- Front panel of an inspection camera. It keeps the lens window in place and cuts stray reflections.
- Datum: lens axis, x across, y up.
- Window: glass disc 55 mm across, glued in a 56 mm seat, 0.3 mm below the housing's face. The opening behind it is 48 mm.
- Lens: 30x zoom on a 1/2.8 inch sensor. It looks out through a 30 mm opening in its barrel, 8 mm behind the housing's face.
- Housing face: 84 mm wide, centred on x = 0, from y −50 to 53. Another panel starts at y −50.
- Four 2.2 mm tapping screws at x −36 and 32, y −38 and 46.
- Status lamp: a 3 mm light pipe with a 4.5 mm head at x 7, y 35, put in from the front.
- Outdoors, dripping water, occasional knocks.
- One per camera, 130 a year.

This is a flat plate with six holes, so it is laser-cut from 1.5 mm 5052 sheet, tumbled to take off the burr and painted black. Bare metal beside a lens would throw light into it.

It measures 83 × 96 mm with 2 mm corners, and covers almost the whole face above the lower panel.

The lens opening is 48 mm, the same as the housing's. It lies further out, so it is the one that bounds the view. From the edge of the barrel's 30 mm opening, 9.5 mm behind the panel's front, it leaves atan(9 / 9.5) = 43° to each side. Such a zoom sees about 37° off its axis in the picture's corners at its widest, so the panel takes nothing from the view. It overlaps the 55 mm glass by 3.5 mm all round. If the glue lets go, the glass stays in.

Screw holes are 2.4 mm, their centres at least 5 mm from the edges. The light pipe's hole is 3.5 mm: loose enough for the pipe where it also passes through the housing, and still hidden by the 4.5 mm head.

The model, in FreeCAD:

```python
"""Lens panel. The lens axis is at x = -38, y = 0; z = 0 lies on the housing's face."""

import FreeCAD as App
import Part
from FreeCAD import Vector

CLEAR = {2: 2.4, 2.5: 2.9, 3: 3.4, 4: 4.5, 5: 5.5, 6: 6.6}

CLAMP_PLAY = 0.3
CAMERA_PLATE_T = 4
SHELL_W = 80
LENS_Z = -38
APERTURE_D = 48
PANEL_T = 1.5
LENS_PANEL = (-44, 52)
PANEL_SCREW_ZS = (-74, -6)
LENS_PANEL_SCREWS = (-38, 46)
PIPE_HOLE = 3.2
CAMERA_PIPE_AT = (-31, 35)


def rod(at, d, length):
    return Part.makeCylinder(d / 2, length, Vector(*at))


def oblong(xs, ys, r, t):
    box = Part.makeBox(xs[1] - xs[0], ys[1] - ys[0], t, Vector(xs[0], ys[0], 0))
    corners = [e for e in box.Edges if e.BoundBox.ZLength > t / 2]
    return box.makeFillet(r, corners)


def front_panel(ys, screws):
    """x lies across the camera and is the camera's own z, hence the names LENS_Z and PANEL_SCREW_ZS; y is up."""
    plate = oblong((-SHELL_W + 1, CAMERA_PLATE_T), ys, 2, PANEL_T)
    return plate.cut([rod((z, y, 0), CLEAR[2], PANEL_T) for y in screws for z in PANEL_SCREW_ZS])


panel = front_panel(LENS_PANEL, LENS_PANEL_SCREWS)
panel = panel.cut(rod((LENS_Z, 0, 0), APERTURE_D, PANEL_T))
panel = panel.cut(rod((*CAMERA_PIPE_AT, 0), PIPE_HOLE + CLAMP_PLAY, PANEL_T))

result = panel
Part.show(result)
```
